Main housing of a pneumatic gripper. Depths run from its front face; x and y from the shaft axis.

- Finger head, 73 x 54 mm, on the front: M3 screws from behind at (±23, ±17.5), 3 mm dowels at (±22, -23).
- Cam, 50 mm across, enters 0.5 mm; two pins, 9.5 to 18.5 mm out along x, enter 1.8 mm and carry 6 mm clips.
- Bearing 8 x 16 x 5 at 3 to 8 mm, with a snap ring; then 1.5 mm back-up ring, 10.5 x 1.5 O-ring, 10.6 mm shaft.
- Vane chamber: 33 mm bore, 12.5 to 27.5 mm.
- Rear body meets it at 29 mm: 33.03 mm spigot, 1.5 mm long; M4 bolts on a 43 mm circle at 90, 210 and 330 degrees; 3 mm dowel at (21.5, 0).
- Stopper pegs, 3.8 x 2 mm, at (±12.1, 0).
- Brackets on the ±x and -y sides: two M5, 22 mm apart, 5 mm pin midway, 6 mm from the front.
- Air to 0.6 MPa; 1,000 a year.

Seals rub in this bore and brackets carry the body from outside, so I want one light piece with a hard skin: 6061-T6 bar, turned, milled to its block, drilled and hard anodised. At 1,000 a year a casting die would save little, as every bore must be cut anyway.

The block is 12.5 mm thick. Behind it the body is a 50 mm cylinder, which leaves 8.5 mm round the chamber and 3 mm between chamber and M4 threads. Through an M4 hole 4.5 mm of wall remains, and the hoop stress there is only 0.6 x 33 / (2 x 4.5) = 2.2 MPa.

The chamber is fine-bored to H7 and polished after the coat. A 30 degree mouth, 0.5 mm long, leads in seals and spigot. The bearing seat is 0.1 mm deeper than bearing and back-up ring need, so the snap ring always goes in. A slot in the cam pocket's floor, 1.2 mm deeper, clears the pins and clips. The M5 side threads are blind, 10 mm deep.

The part in build123d (millimetres):

```python
"""Adaptor body. Mounting block, cam pocket, front bearing seat and vane chamber."""

from math import cos, radians, sin, tan
from build123d import *

BLOCK_S = 19
NECK_S = 31.5
JOINT_S = 48
REAR_S = 70
LEAD_IN = 0.3
EDGE_BREAK = 0.2
SEAL_LEAD_ANGLE = 20  # the shaft seals enter over cones of this angle
SEAL_SLOPE = tan(radians(SEAL_LEAD_ANGLE))
DRILL_POINT = 118
TAP_DRILL = {2: 1.6, 3: 2.5, 4: 3.3, 5: 4.2}
REAM_STOCK, REAM_ROOM = 0.2, 0.5
M3_CLEAR = 3.4
PIN_OPEN = 18.5
SWING = 120
BLOCK_L, BLOCK_W, BLOCK_D, BODY_D = 73, 54, 80, 50
BLOCK_T = NECK_S - BLOCK_S
ADAPTOR_L = JOINT_S - BLOCK_S
BOLT_CIRCLE = 43
BOLT_ANGLES = (90, 210, 330)
BOLT_TAP = (4, 9.5, 11.5)  # thread, its depth, depth of the drill
MOUNT_TAP = (5, 10, 12.5)  # M5 mounting threads, 10 deep
SIDE_S, SIDE_PITCH, SIDE_PIN_D, SIDE_PIN_DEPTH, SIDE_PIN_CHAMFER = 25, 22, 5, 10, 0.6  # locating hole 5 +0.02/0
DOWEL_D, DOWEL_L, DOWEL_FIT = 3, 10, 0.02  # ISO 2338 m6; reamed under in the adaptor body, over in the piece that it locates
SPIGOT_L = 1.5
MOUTH_L, MOUTH_ANGLE = 0.5, 30  # the chamber's lead-in, for the seals and the spigot
CHAMBER_D, CHAMBER_L = 33, 15
CHAMBER_END_S = JOINT_S - SPIGOT_L  # the chamber is a plain cylinder with sharp corners from its floor to the spigot
VANE_T = 8
GLAND_W = 2
GLAND_H = 1.3
LAND_D = 10.6
SHAFT_HOLE_D = 11
BACKUP_T = 1.5
END_PLAY = 0.1  # behind the back-up ring: the snap ring goes in, and the vane's rubber centres it between the end faces
GLAND_D = LAND_D + 2 * GLAND_H
FRONT_BEARING = (8, 16, 5, 10.6)
SEAT_LOOSE = 0.01
SNAP_RING, SNAP_GROOVE_W = (14, 16.6, 1, 3), 1.1  # snap ring for a 16 bore, as fitted: inside, outside, thickness, gap
FRONT_BEARING_S = 22
FRONT_BACKUP_S = FRONT_BEARING_S + FRONT_BEARING[2]
STOP_T = 4.2
PEG_ALONG = 10.5
PEG_HOLE_D = 4
PEG_HOLE_DEPTH = 2.5
CAM_D = 50
CAM_T = 3
CAM_S = 16.5
CAM_ROOM = 0.5
CLIP_WAY_W, CLIP_WAY_DEPTH = 7, 1.2
POCKET_D = CAM_D + 2 * CAM_ROOM
HOLDER_SCREW_X = 23
HOLDER_SCREW_Y = 17.5
HOLDER_CBORE_D, HOLDER_CBORE_DEPTH = 6, 5
DOWEL_X, DOWEL_Y = 22, -23


def polar(r, angle):
    return r * cos(radians(angle)), r * sin(radians(angle))


def beside_vane(along, across, side=1):
    """A place in the chamber, measured along and across the vane as it lies on its stop."""
    c, s = polar(1, SWING / 2)
    return side * (along * s + across * c), across * s - along * c


BOLTS = [polar(BOLT_CIRCLE / 2, a) for a in BOLT_ANGLES]
PEGS = [beside_vane(PEG_ALONG, (VANE_T + STOP_T) / 2, side) for side in (-1, 1)]
HOLDER_SCREWS = [(i * HOLDER_SCREW_X, j * HOLDER_SCREW_Y) for i in (-1, 1) for j in (-1, 1)]
HOLDER_DOWELS = [(side * DOWEL_X, DOWEL_Y) for side in (-1, 1)]
HOUSING_DOWEL = (BOLT_CIRCLE / 2, 0)
SIDE_FACES = [Plane((x, y, SIDE_S - BLOCK_S), x_dir=(-y, x, 0), z_dir=(x, y, 0)) for x, y in ((BLOCK_L / 2, 0), (0, -BLOCK_W / 2), (-BLOCK_L / 2, 0))]


def half_section(points):
    """The half section of a turned shape, from (radius, z) corners."""
    with BuildSketch(Plane.XZ) as section:
        Polygon(*points, align=None)
    return section.sketch


def drilled_hole(d, depth, pilot_d, pilot_depth, chamfer=LEAD_IN, pointed=True):
    """A tapped or reamed blind hole below z = 0: countersunk mouth, full size to depth, then what the drill leaves."""
    point = pilot_d / 2 / tan(radians(DRILL_POINT / 2)) if pointed else 0
    with BuildPart() as hole:
        revolve(half_section([(0, 0), (d / 2 + chamfer, 0), (d / 2, -chamfer), (d / 2, -depth), (pilot_d / 2, -depth),
                              (pilot_d / 2, -pilot_depth), (0, -pilot_depth - point)]), Axis.Z)
    return hole.part


def tapped(d, depth, drilled, pointed=True):
    return drilled_hole(d, depth, TAP_DRILL[d], drilled, pointed=pointed)


def reamed(d, depth, chamfer=LEAD_IN, pointed=True, over=0):
    return drilled_hole(d + over, depth, d - REAM_STOCK, depth + REAM_ROOM, chamfer, pointed)


def from_below(points, z=0):
    return [Location((x, y, z), (180, 0, 0)) for x, y in points]


def from_above(points, z):
    return [Location((x, y, z)) for x, y in points]


POCKET_DEPTH, FRONT_SEAT_Z = CAM_S + CAM_T + CAM_ROOM - BLOCK_S, FRONT_BACKUP_S + BACKUP_T + END_PLAY - BLOCK_S
FRONT_SEAT_R = (FRONT_BEARING[1] + SEAT_LOOSE) / 2
ADAPTOR_CHAMBER_Z, SNAP_RING_S = CHAMBER_END_S - CHAMBER_L - BLOCK_S, FRONT_BEARING_S - SNAP_RING[2]
MOUTH_R = CHAMBER_D / 2 + MOUTH_L * tan(radians(MOUTH_ANGLE))
ADAPTOR_FRONT_BORE = [(POCKET_D / 2 + LEAD_IN, 0), (POCKET_D / 2, LEAD_IN), (POCKET_D / 2, POCKET_DEPTH),
                      (FRONT_SEAT_R + LEAD_IN, POCKET_DEPTH), (FRONT_SEAT_R, POCKET_DEPTH + LEAD_IN), (FRONT_SEAT_R, FRONT_SEAT_Z),
                      (GLAND_D / 2 + EDGE_BREAK, FRONT_SEAT_Z), (GLAND_D / 2, FRONT_SEAT_Z + EDGE_BREAK / SEAL_SLOPE), (GLAND_D / 2, FRONT_SEAT_Z + GLAND_W),
                      (SHAFT_HOLE_D / 2, FRONT_SEAT_Z + GLAND_W)]
ADAPTOR_REAR_BORE = [(MOUTH_R, ADAPTOR_L), (CHAMBER_D / 2, ADAPTOR_L - MOUTH_L), (CHAMBER_D / 2, ADAPTOR_CHAMBER_Z),
                     (SHAFT_HOLE_D / 2 + LEAD_IN, ADAPTOR_CHAMBER_Z), (SHAFT_HOLE_D / 2, ADAPTOR_CHAMBER_Z - LEAD_IN)]
ADAPTOR_OUTSIDE = [(BODY_D / 2 - LEAD_IN, ADAPTOR_L), (BODY_D / 2, ADAPTOR_L - LEAD_IN), (BODY_D / 2, BLOCK_T), (BLOCK_D / 2, BLOCK_T)]


def clip_way():
    """Room in the floor of the cam pocket for the clips on the pins."""
    with BuildSketch() as way:
        SlotCenterToCenter(2 * PIN_OPEN, CLIP_WAY_W)
    return way.sketch


with BuildPart() as body:
    revolve(half_section([*ADAPTOR_FRONT_BORE, *ADAPTOR_REAR_BORE[::-1], *ADAPTOR_OUTSIDE, (BLOCK_D / 2, 0)]), Axis.Z)
    Box(BLOCK_L, BLOCK_W, 2 * REAR_S, mode=Mode.INTERSECT)
    block_faces = body.faces().filter_by(Plane.XY).filter_by(lambda face: face.bounding_box().size.X > BLOCK_W)
    chamfer([edge for face in block_faces for edge in face.outer_wire().edges()], EDGE_BREAK)
    with Locations((0, 0, SNAP_RING_S - BLOCK_S + SNAP_GROOVE_W / 2)):
        Cylinder(SNAP_RING[1] / 2, SNAP_GROOVE_W, mode=Mode.SUBTRACT)
    extrude(clip_way(), POCKET_DEPTH + CLIP_WAY_DEPTH, mode=Mode.SUBTRACT)
    with Locations(*SIDE_FACES):
        add(reamed(SIDE_PIN_D, SIDE_PIN_DEPTH, SIDE_PIN_CHAMFER), mode=Mode.SUBTRACT)
        with GridLocations(SIDE_PITCH, 0, 2, 1):
            add(tapped(*MOUNT_TAP), mode=Mode.SUBTRACT)
    with Locations(*from_above(HOLDER_SCREWS, BLOCK_T)):
        CounterBoreHole(M3_CLEAR / 2, HOLDER_CBORE_D / 2, HOLDER_CBORE_DEPTH, BLOCK_T)
    with Locations(*from_below(HOLDER_DOWELS), (*HOUSING_DOWEL, ADAPTOR_L)):
        add(reamed(DOWEL_D, DOWEL_L / 2, over=-DOWEL_FIT), mode=Mode.SUBTRACT)
    with Locations(*from_above(BOLTS, ADAPTOR_L)):
        add(tapped(*BOLT_TAP), mode=Mode.SUBTRACT)
    with Locations(*from_above(PEGS, ADAPTOR_CHAMBER_Z)):
        Hole(PEG_HOLE_D / 2, PEG_HOLE_DEPTH)

result = body.part
```
